The camera mast of a greenhouse robot is a U-shaped sheet housing, open at the rear, and this part closes it. The housing is 250 mm wide outside with 2 mm painted walls, and its rear edges run from 8 to 1,256 mm above the deck. It stands on an 8 mm foot plate, and a cap, held by four M4 button screws, overlaps its top 20 mm from outside. Moving parts inside come to within 7 mm of the plane through those edges. An emergency stop and a climate probe, both for 22 mm panel holes, sit on the centreline at 1,000 and 230 mm above the deck. They reach 42 and 16 mm in from that plane; at those two places the moving parts keep 55 mm away from it. Mist must stay out (IP54), and a fitter should get at the mechanism with one hand tool. We build 60 masts a year.

With only 7 mm free behind the moving parts, the closing face has to be a flat sheet in the plane of the housing's rear edges. I make it of 2 mm aluminium, 1,247.3 mm tall, which leaves 5 mm inside.

Both long edges are bent forward into 20 mm lips that slide inside the housing. They stiffen the tall sheet and give the seal a face to press on. The cover is 244.6 mm wide, so 0.7 mm stays open on each side between the painted walls, and foam tape closes it. A lower edge standing bare on the foot plate would leave no room for tape, and mist could get in under it. So the cover ends 0.7 mm above the plate, and the same tape, 1 mm thick and 5 mm wide, is stuck to the plate under the face and both lips, where it meets the tape at the sides. The fitter sets the cover in a little high and lowers it onto this tape, so that the edge doesn't scrape it off.

The lips also carry the fastening: four holes in each, 380 mm apart, for pressed-in M4 nuts. The screws come from outside through the housing's walls, so no nut can drop into the lift. To open the mast, the fitter takes the cap off first, since its rear lip overlaps the cover; M4 button screws in both need only one hex key. Two 22.3 mm holes take the stop button and the probe. The piece is laser cut, bent twice and powder coated.

CAD program (build123d, mm):

```python
"""Mast cover."""

import math
from build123d import *

UP = Vector(0, 0, 1)
RIGHT = Vector(1, 0, 0)
BACK = Vector(0, 1, 0)
CLINCH = {4: (5.4, 7.9, 2), 5: (6.4, 8.7, 2), 6: (8.7, 11, 4)}  # hole, body, height
PANEL_HOLE = 22.3  # IEC 60947 controls
SHEET = 2
COAT_GAP = 0.7
MAST_W = 250
MAST_D = 200
MAST_H = 1248
MAST_FOOT_T = 8
COVER_LIP, COVER_SCREW_Y, COVER_SCREWS_Z, MAST_STOP_Z, PROBE_Z = 20, 188, (60, 440, 820, 1200), 1000, 230


def at(x, y, z, way=UP, across=None):
    """A place whose z axis points along way."""
    return Location(Plane((x, y, z), across or (BACK if abs(way.X) > 0.5 else RIGHT), way))


def holes(d, places, depth):
    with Locations(*places):
        Hole(d / 2, depth)


def folded(plane, points, t, radius=None):
    """The section of a bent sheet: one face runs through the points, the metal lies to its left, and bends have an inside radius of t, unless one is given."""
    p = [Vector(*q) for q in points]
    ways = [(b - a).normalized() for a, b in zip(p, p[1:])]
    lefts = [Vector(-w.Y, w.X) for w in ways]
    with BuildSketch(plane) as section:
        with BuildLine():
            for shift in (0, t):
                here = p[0] + lefts[0] * shift
                for corner, w0, w1, l0, l1 in zip(p[1:], ways, ways[1:], lefts, lefts[1:]):
                    turn = math.atan2(w0.cross(w1).Z, w0.dot(w1))
                    setback = ((radius or t) + (t if turn > 0 else 0)) * math.tan(abs(turn) / 2)
                    start, end = corner - w0 * setback + l0 * shift, corner + w1 * setback + l1 * shift
                    Line(here, start)
                    TangentArc(start, end, tangent=w0)
                    here = end
                Line(here, p[-1] + lefts[-1] * shift)
            Line(p[0], p[0] + lefts[0] * t)
            Line(p[-1], p[-1] + lefts[-1] * t)
        make_face()
    return section.sketch


half, lip = MAST_W / 2 - SHEET - COAT_GAP, MAST_D - COVER_LIP
with BuildPart() as cover:
    # foam tape on the mast's foot fills the gap under it
    extrude(folded(Plane.XY.offset(MAST_FOOT_T + COAT_GAP), [(half, lip), (half, MAST_D), (-half, MAST_D), (-half, lip)], SHEET), MAST_H - COAT_GAP)
    holes(CLINCH[4][0], [at(0, COVER_SCREW_Y, z, RIGHT) for z in COVER_SCREWS_Z], half)
    holes(PANEL_HOLE, [at(0, MAST_D, z, BACK) for z in (MAST_STOP_Z, PROBE_Z)], SHEET)

result = cover.part
```
